Each of the two track drives in a window cleaning robot has an open gearbox half that needs closing, which makes 100,000 covers a year. Take the sprocket's axis in the parting plane as the datum, x along the track, y up, depth into the cover, all in mm. A motor, 24.2 across and 18.3 over its flats, lies half in the cover at y = 15.5, from x = -63.3 to -15.3, with an 8 mm boss in front; its worm, 8.2 across and 11 long, is centred over the axis, and a 6 x 3 ball bearing sits at x = 7.5 to 10.5. The worm wheel, 25.2 across, stands 2.2 deep and its 3 mm pin 5 deep. A 4 mm lead grommet sits at x = -65.5, y = 21.5. Over the right-hand drive's motor the blower's casing leaves 11.2 of depth. Screws of 2.9 enter at (15.8, 6.5), (-32.3, -1.7), (-68.3, 9) and (-10.3, 25), the first and third round 4.5 spigots 1.3 high. The worm pushes about 15 N either way; the box is greased.

The cover carries half of every shaft seat, so it must not shift or creep under the worm's thrust. Glass-filled nylon, injection moulded, stands grease and stays stiff.

Two 4.65 mm bores fit over the housing's spigots and locate it before the four screws clamp it. The bearing's half seat is 6.02 mm across with a shoulder at each end, 0.03 mm clear, so the 15 N of thrust is caught both ways.

The roof follows what lies below it. It is highest over the motor's flat, lower over the worm and lowest over the wheel, with walls about 2 mm thick. Over the motor it reaches 10.95 mm and clears the blower's casing by 0.25 mm, so it can't grow thicker there. Over the bearing the plastic is 3.4 mm thick and may sink as it cools, which would spoil the half seat. Before the mould is cut, round the top of the bearing's block to a radius of 5 mm about the worm's axis, which lowers it from 6.4 to 5 mm, takes off its thick corners and leaves 2 mm round the bearing. The gear pin ends in a blind 3.1 mm seat, closed by 1.5 mm of plastic, so it needs no clip. Half openings for the motor's boss and the lead's grommet let the motor and its lead be laid in from above before the cover goes on.

The model, in CadQuery:

```python
"""Gear cover. The brief's datum lies at x = 30.25, y = 20, z = 23 here, and depth into the cover runs along +z."""

import cadquery as cq

WALL = 2
DRAFT = 0.75
CLEAR = 3.2
BOSS = 6.6
AXLE_Z = 20
TRACK_RUN, TRACK_TIGHT = 60, 0.5  # the axles stand further apart than the track's straight run: 0.3 takes up their play, the rest tensions the track
AXLE_X = (TRACK_RUN + TRACK_TIGHT) / 2
PIN_D = 3
PIN_SEAT = PIN_D + 0.1
WORM_MODULE = 0.6
WORM_WHEEL = 40
WORM_D = 7
WORM_L = 11
WORM_NOSE_L = 2
BEARING_D, BEARING_W, BEARING_RINGS = 6, 3, (3.3, 5)  # ball bearing 692; where its inner ring ends and its outer ring begins
BEARING_X = AXLE_X + WORM_L / 2 + WORM_NOSE_L
MOTOR_Y = AXLE_Z + (WORM_MODULE * WORM_WHEEL + WORM_D) / 2
SPLIT_Z = 23
WORM_WHEEL_W = 4
GEARBOX_R = 14.6
GEARBOX_BORE = 26
MOTOR_X, MOTOR_L, MOTOR_D, MOTOR_FLATS, MOTOR_BOSS = 15, 48, 24.2, 18.3, 8
MOTOR_BAY = (MOTOR_X - MOTOR_L - 0.2, MOTOR_X + 0.12, MOTOR_Y - MOTOR_D / 2 - 0.15, MOTOR_Y + MOTOR_D / 2 + 0.15)
WORM_BAY = (MOTOR_X + WALL, BEARING_X - 1.2, MOTOR_Y - 4.8, MOTOR_Y + 4.8)
COVER_SPOTS, COVER_Z = [(46, 26.5), (-2, 18.3), (-38, 29), (20, 45)], 27.3
COVER_SPIGOTS, SPIGOT_D, SPIGOT_H = COVER_SPOTS[::2], 4.5, 1.3
GROMMET_D = 6.5
GROMMET_HOLE = 4
GROMMET_WEB = 1
GROMMET_X, GROMMET_Y = MOTOR_BAY[0] - WALL, MOTOR_Y + 6


def rounded(x0, x1, y0, y1, r=0, grow=0):
    plan = cq.Sketch().push([((x0 + x1) / 2, (y0 + y1) / 2)]).rect(x1 - x0 + 2 * grow, y1 - y0 + 2 * grow).reset()
    return plan.vertices().fillet(r).reset() if r else plan


def pad(plan, z0, z1, draft=DRAFT):
    return cq.Workplane(origin=(0, 0, z0)).placeSketch(plan).extrude(z1 - z0, taper=draft)


def post(spots, z0, z1, d, draft=DRAFT):
    return cq.Workplane(origin=(0, 0, z0)).pushPoints(spots).circle(d / 2).extrude(z1 - z0, taper=draft)


def bore(spots, z0, z1, d):
    return post(spots, z0, z1, d, 0)


def rod_x(x0, x1, y, z, d):
    return cq.Workplane("YZ", origin=(x0, y, z)).circle(d / 2).extrude(x1 - x0)


def shaft_ways(body):
    """Seats for the motor's boss, the worm's ball bearing and the lead's grommet, half in the housing and half in the cover."""
    return (
        body.cut(rod_x(MOTOR_X - 0.5, WORM_BAY[0] + 0.5, MOTOR_Y, SPLIT_Z, MOTOR_BOSS + 0.1))
        .cut(rod_x(WORM_BAY[1] - 0.5, BEARING_X + BEARING_W + 0.6, MOTOR_Y, SPLIT_Z, BEARING_RINGS[1]))
        .cut(rod_x(BEARING_X - 0.03, BEARING_X + BEARING_W + 0.03, MOTOR_Y, SPLIT_Z, BEARING_D + 0.02))  # its shoulders take the thrust both ways
        .cut(rod_x(GROMMET_X - 0.5, MOTOR_BAY[0], GROMMET_Y, SPLIT_Z, GROMMET_HOLE))
        .cut(rod_x(GROMMET_X + GROMMET_WEB, MOTOR_BAY[0] + 0.5, GROMMET_Y, SPLIT_Z, GROMMET_D + 0.5))
    )


def gearbox_walls(z0, motor_z, worm_z):
    bearing = rounded(WORM_BAY[1], BEARING_X + BEARING_W, MOTOR_Y - BEARING_D / 2, MOTOR_Y + BEARING_D / 2, 1, WALL)
    return (
        pad(rounded(*MOTOR_BAY, 2, WALL), z0, motor_z)
        .union(pad(rounded(*WORM_BAY, 1, WALL), z0, worm_z))
        .union(pad(bearing, z0, worm_z))
    )


axle, motor, worm, wheel = [(AXLE_X, AXLE_Z)], SPLIT_Z + MOTOR_FLATS / 2, SPLIT_Z + 4.6, SPLIT_Z + WORM_WHEEL_W / 2 + 0.4
cover = (
    gearbox_walls(SPLIT_Z, motor + 1.8, worm + 1.8)
    .union(post(axle, SPLIT_Z, COVER_Z, 2 * GEARBOX_R))
    .union(post(COVER_SPOTS, SPLIT_Z, COVER_Z, BOSS + 0.2))
    .union(post(axle, COVER_Z, 29.8, 6.4, 0))
    .cut(pad(rounded(*MOTOR_BAY), SPLIT_Z, motor))
    .cut(pad(rounded(*WORM_BAY), SPLIT_Z, worm))
    .cut(bore(axle, SPLIT_Z, wheel, GEARBOX_BORE))
    .cut(bore(axle, wheel, 28.3, PIN_SEAT))
    .cut(bore(COVER_SPOTS, SPLIT_Z, COVER_Z, CLEAR))
    .cut(bore(COVER_SPIGOTS, SPLIT_Z, SPLIT_Z + SPIGOT_H + 0.2, SPIGOT_D + 0.15))
)

result = shaft_ways(cover)
```
